Along the right side of a flat transport vehicle runs a ledge that a fitter of 150 kg may stand on. The skirt is the ledge's outer wall, welded in, and carries the side fittings. 30 a year.

Lengths are from the vehicle's middle, rearward positive; heights are from the floor.
- It closes the side from -1,240 to 1,590 mm and from 35 mm up.
- Ledge plates lie over it with their undersides at 225. From -1,085 to 120 and from 565 to 1,215 there are tread plates instead. They stop at its inner face, with their tops at 240.
- Bumper rail: M6 screws at height 62, every 430 mm from -1,075 to 1,505; a 9 mm cable hole at 0.
- Control panel, 470 x 138, centred at 355 and 161: M5 screws 454 x 108 apart. Behind it, its devices reach up to 210 mm to either side of its middle, and 50 up and down.
- Name plate: its rear two M4 screws are at -1,122, 189 and 217 high. Its front two are in the next plate, across a weld.

One flat plate can be wall, ledge support and fitting base. I take 10 mm S235, which welds to the ledge and is thick enough to tap, so no nuts are needed behind a closed side. At 2,830 mm long it is cut in one piece by laser.

The top edge follows what lies on it. It is at 225 under the ledge plates and rises to 240 beside the tread plates, where it ends flush and covers their edge.

The panel's opening is 438 x 106 mm with R5 corners. That leaves a 16 mm border behind the panel, with the M5 threads in it. Under the ledge plate only 11 mm of the top border is skirt. The other 5 mm is the ledge plate's edge, so the seam between them is ground flush.

The outline and the panel's opening are cut before welding, but the small holes wait. The rail and the name plate both reach across the seam to the next plate, and welding shifts one against the other. So the holes are drilled and tapped in the finished frame, with rail and name plate as their own jigs.

The part in build123d (millimetres):

```python
"""Right skirt, drawn lying flat: x is the length from the vehicle's middle, y the height from the floor."""

from build123d import *

LENGTH = 3400
CLEARANCE = 35
END = LENGTH / 2
MEDIUM = 15
SKIRT = 10
LEDGE_Z = 240
UNDER_LEDGE = LEDGE_Z - MEDIUM
CORNER_CUT = 110  # the skirt is cut off at two corners for the scanners
CORNER_LEG = 460  # length of the bent skirt at the other two
TREADS = [(-1085, -530), (-530, 120), (565, 1215)]
NAME_AT = (-1347, 203)
NAME_PITCH = (450, 28)
PANEL_AT = (355, 161)
PANEL = (470, 138)
PANEL_RIM = 16
PANEL_PITCH = (PANEL[0] - PANEL_RIM, PANEL[1] - 30)
BUMPER_Z = 62
SIDE_RAIL_SCREWS = [430 * (k - 3.5) for k in range(8)]
LEAD_HOLE = 9
CUT = Mode.SUBTRACT


def grid(pitch, at=(0, 0)):
    """The four corners of a rectangular or square pattern."""
    u, v = pitch if isinstance(pitch, tuple) else (pitch, pitch)
    return [(at[0] + a * u / 2, at[1] + b * v / 2) for a in (-1, 1) for b in (-1, 1)]


def field(u0, u1, v0, v1, mode=Mode.ADD):
    """A rectangle between four edges."""
    with Locations(((u0 + u1) / 2, (v0 + v1) / 2)):
        Rectangle(abs(u1 - u0), abs(v1 - v0), mode=mode)


def windows(size, r, places):
    with Locations(*places):
        RectangleRounded(*(size if isinstance(size, tuple) else (size, size)), r, mode=CUT)


def holes(d, places):
    with Locations(*places):
        Circle(d / 2, mode=CUT)


def skirt(span, screws):
    """A side skirt; it rises flush with the ledge beside the tread plates."""
    field(*span, CLEARANCE, UNDER_LEDGE)
    for y0, y1 in TREADS:
        field(y0, y1, CLEARANCE, LEDGE_Z)
    holes(6, [(y, BUMPER_Z) for y in SIDE_RAIL_SCREWS if span[0] < y < span[1]])
    holes(LEAD_HOLE, [(0, BUMPER_Z)])
    holes(4, [p for p in screws if span[0] < p[0] < span[1]])


with BuildPart() as plate:
    with BuildSketch():
        skirt((CORNER_LEG - END, END - CORNER_CUT), grid(NAME_PITCH, NAME_AT))
        windows((PANEL[0] - 2 * PANEL_RIM, PANEL[1] - 2 * PANEL_RIM), 5, [PANEL_AT])
        holes(5, grid(PANEL_PITCH, PANEL_AT))
    extrude(amount=SKIRT)

result = plate.part
```
